Coolant mist must stay out of a motor's encoder room (IP55), which a plastic cover closes against an aluminium bracket, and this is the seal between them. The bracket's rim is 59.4 mm square with relieved corners, the cover's wall stands on it from 28 mm outward at the sides, and rigid stops 5.6 mm across, round four screws at radius 30 (60° either side of the cable axis), hold the closed gap at 1.6 mm. At radius 30, 30° either side of that axis, lie four screw heads in 5.8 mm bores that lead through to the motor's front, and the cover has ribs over them; the rim runs at about 90 °C, and the yearly need is 50,000.

With the gap fixed at 1.6 mm, the seal's height sets its squeeze. It is 2 mm high, so it gives 0.4 mm, or 20%.

- A flat base of 1.4 mm carries a bead 0.6 mm high, set 0.3 mm in from the edges, and 0.15 mm from those of the holes. The pressure falls on the bead, which needs less screw force than a flat strip and bends the plastic cover less.
- The band is 2.3 mm wide and follows the relieved outline.
- Round the cover screws it widens to eyes 8 mm across with 5.7 mm holes, which the stops enter, so that they centre the gasket as the cover goes on.
- Over the other four screws it forms closed pads 8.6 mm across, because water could otherwise come along those screws from the front.
- Nitrile stands oil and coolant at 90 °C. One side is flat, so a simple two-part mould is enough.

The part in CadQuery (millimetres):

```python
"""Gasket."""

import math
import cadquery as cq

FRAME = 60
MOUNT_PCD = 70
RELIEF = 4.8  # from a mounting hole's axis to the flanks of its corner relief
RELIEF_R = 4
LEDGE_LEAN, WALL_LEAN = 5, 22  # the two flanks of a relief
EDGE_R = 0.6
SCREW_PCD = 60
FRAME_SCREW_ANGLES = (30, 150, 210, 330)
COVER_SCREW_ANGLES = (60, 120, 240, 300)
BRACKET_INSET = 0.3
GASKET_T = 2
GASKET_W = 2.3
GASKET_EYE = 8
BEAD_H, BEAD_IN = 0.6, 0.3  # the gasket's sealing bead, and how far it lies within the edges; half as far at the holes
HEAD_CELL_D = 8.6  # ribs that press the gasket round the frame screws' heads
STOP_D = 5.6


def polar(radius, degrees):
    """The point at a radius and an angle."""
    return (radius * math.cos(math.radians(degrees)), radius * math.sin(math.radians(degrees)))


MOUNT = polar(MOUNT_PCD / 2, 45)[0]
FRAME_SCREWS = [polar(SCREW_PCD / 2, a) for a in FRAME_SCREW_ANGLES]
COVER_SCREWS = [polar(SCREW_PCD / 2, a) for a in COVER_SCREW_ANGLES]


def outline(inset, height):
    """The motor's section: a square whose corners are relieved for the mounting screws."""
    side, reach = FRAME / 2 - inset, RELIEF + inset
    ledge, wall = polar(1, 90 - LEDGE_LEAN), polar(1, WALL_LEAN)
    out, cross = side - MOUNT, wall[0] * ledge[1] - wall[1] * ledge[0]
    quarter = [
        (side, MOUNT - (reach + out * ledge[0]) / ledge[1]),
        (MOUNT - reach * (ledge[1] - wall[1]) / cross, MOUNT - reach * (wall[0] - ledge[0]) / cross),
        (MOUNT - (reach + out * wall[1]) / wall[0], side),
    ]
    half = quarter + [(-x, y) for x, y in reversed(quarter)]
    return (
        cq.Workplane("XY")
        .polyline(half + [(-x, -y) for x, y in half])
        .close()
        .extrude(height)
        .edges("|Z exc (<X or >X or <Y or >Y)")
        .fillet(RELIEF_R + inset)
        .edges("|Z and (<X or >X or <Y or >Y)")
        .fillet(EDGE_R)
    )


def discs(points, radius, height):
    return cq.Workplane("XY").pushPoints(points).circle(radius).extrude(height)


def gasket_layer(inset, height):
    rim = outline(BRACKET_INSET + inset, height)
    room = outline(BRACKET_INSET + GASKET_W - inset, height)
    return (
        rim.cut(room)
        .union(discs(COVER_SCREWS, GASKET_EYE / 2 - inset, height))
        .cut(discs(COVER_SCREWS, STOP_D / 2 + 0.05 + inset / 2, height))
        .union(discs(FRAME_SCREWS, HEAD_CELL_D / 2 - inset, height))
        .intersect(rim)
    )


gasket = gasket_layer(0, GASKET_T - BEAD_H).union(gasket_layer(BEAD_IN, GASKET_T))

result = gasket
```
